A rack rail's channel needs an ear that ties it to the front post. Measure rearward from the ear's front face, and outward from the channel's back.

- Post: EIA-310, three holes at 15.875 mm pitch, centred on the rail, 17.05 mm outward. M5 or M6 screws. The ear lies on the post's front face.
- Channel: 1.2 mm sheet, its flat back 35.2 mm wide and starting at 3.2 mm. Its side walls start at 19 mm.
- Chassis: lies 1.5 mm inward of the channel's back. Nothing may stand proud towards it. Raised screw seats begin at 29 mm.
- A slide inside the channel, with its front edge at 25.9 mm when shut, needs a stop on the centreline.
- Room: 43.66 mm high, 25.8 mm outward.
- Load: 100 N downward, with the rail's far end also supported.
- Dry indoor use, with an earth path from channel to post.
- Quantity: 40,000 a year.

The gap between chassis and channel sets the sheet: 1.5 mm galvanised steel fills it exactly. The ear is one right-angle bend, 43.4 mm high, made in a progressive die and tumbled to take off the burrs. Bare zinc gives the earth path.

The foot carries three countersunk holes for 3 mm rivets, whose heads end flush on the chassis side. Two sit 8 mm back and 26 mm apart, ahead of the channel's walls. The third is on a 20 mm wide tongue, 23.5 mm back. Its upset tail, 4.6 mm across, reaches 25.8 mm inside the channel and so stops the slide as well. The tongue ends at 28 mm, short of the chassis screw seats.

The post holes are 6.6 mm wide and 8.8 mm long across the rack, which gives an M6 screw 1.4 mm each way for posts that stand slightly off. The load is small: 100 N on even one 3 mm rivet is about 14 MPa in shear.

The model, in FreeCAD:

```python
"""Front ear, drawn lying on its foot.

In the rack X is upright; -Y points rearward from the ear's front face, and +Z outward from the channel's back.
"""

import FreeCAD as App
import Part
from FreeCAD import Vector

RACK_PITCH, RACK_SPAN = 15.875, 465.1
CHASSIS_W = 428  # a short 1U body; with its rails it is 447.8 at most, in the posts' opening of 450
RACK_HOLE = 6.6  # for M5 or M6 rack screws
EAR_W = 43.4  # within a 1U panel of 43.66
EAR_T, EAR_R = 1.5, 1.5  # sheet and inside bend radius
HOLE_Z = (RACK_SPAN - CHASSIS_W) / 2 - EAR_T
CORNER = 1.5
FRONT_H, FRONT_SLOT = 24, 8.8
FOOT_L, TONGUE_L, TONGUE_W, TONGUE_R = 13, 28, 20, 3
RIVET_X, RIVET_Y, MID_RIVET_Y = 13, 8, 23.5
RIVETS = [(-RIVET_X, -RIVET_Y), (RIVET_X, -RIVET_Y), (0, -MID_RIVET_Y)]
RIVET_HOLE = 3.2
RIVET_HEAD = 5.1


def edges_at(shape, *midpoints):
    """The straight edges of shape that have these midpoints."""
    return [e for e in shape.Edges if any(e.CenterOfMass.isEqual(Vector(*p), 1e-4) for p in midpoints)]


profile = [(0, -EAR_T), (0, FRONT_H), (-EAR_T, FRONT_H), (-EAR_T, 0), (-TONGUE_L, 0), (-TONGUE_L, -EAR_T)]
outline = Part.makePolygon([Vector(-EAR_W / 2, y, z) for y, z in profile + profile[:1]])
angle = Part.Face(outline).extrude(Vector(EAR_W, 0, 0))
angle = angle.makeFillet(EAR_R + EAR_T, edges_at(angle, (0, 0, -EAR_T)))
angle = angle.makeFillet(EAR_R, edges_at(angle, (0, -EAR_T, 0)))

beside_tongue = [
    Part.makeBox(EAR_W, TONGUE_L, 4 * EAR_T, Vector(x, -FOOT_L - TONGUE_L, -2 * EAR_T))
    for x in (-TONGUE_W / 2 - EAR_W, TONGUE_W / 2)
]

r = RACK_HOLE / 2
h = (FRONT_SLOT - RACK_HOLE) / 2
slot_outline = Part.Wire([
    Part.Arc(Vector(-r, 0, h), Vector(0, 0, h + r), Vector(r, 0, h)).toShape(),
    Part.LineSegment(Vector(r, 0, h), Vector(r, 0, -h)).toShape(),
    Part.Arc(Vector(r, 0, -h), Vector(0, 0, -h - r), Vector(-r, 0, -h)).toShape(),
    Part.LineSegment(Vector(-r, 0, -h), Vector(-r, 0, h)).toShape(),
])
slot = Part.Face(slot_outline).extrude(Vector(0, -EAR_T, 0))
slots = [slot.translated(Vector(i * RACK_PITCH, 0, HOLE_Z)) for i in (-1, 0, 1)]

ear = angle.cut(beside_tongue).removeSplitter()
ear = ear.makeFillet(TONGUE_R, edges_at(ear, *[(s * TONGUE_W / 2, -TONGUE_L, -EAR_T / 2) for s in (-1, 1)]))
corners = []
for s in (-1, 1):
    corners += [
        (s * TONGUE_W / 2, -FOOT_L, -EAR_T / 2),
        (s * EAR_W / 2, -FOOT_L, -EAR_T / 2),
        (s * EAR_W / 2, -EAR_T / 2, FRONT_H),
    ]
ear = ear.makeFillet(CORNER, edges_at(ear, *corners))
ear = ear.cut(slots)

# rivet holes, countersunk at 90 degrees from the underside
for x, y in RIVETS:
    base = Vector(x, y, -EAR_T)
    ear = ear.cut(Part.makeCylinder(RIVET_HOLE / 2, EAR_T, base))
    ear = ear.cut(Part.makeCone(RIVET_HEAD / 2, 0, RIVET_HEAD / 2, base))

result = ear
Part.show(result)
```
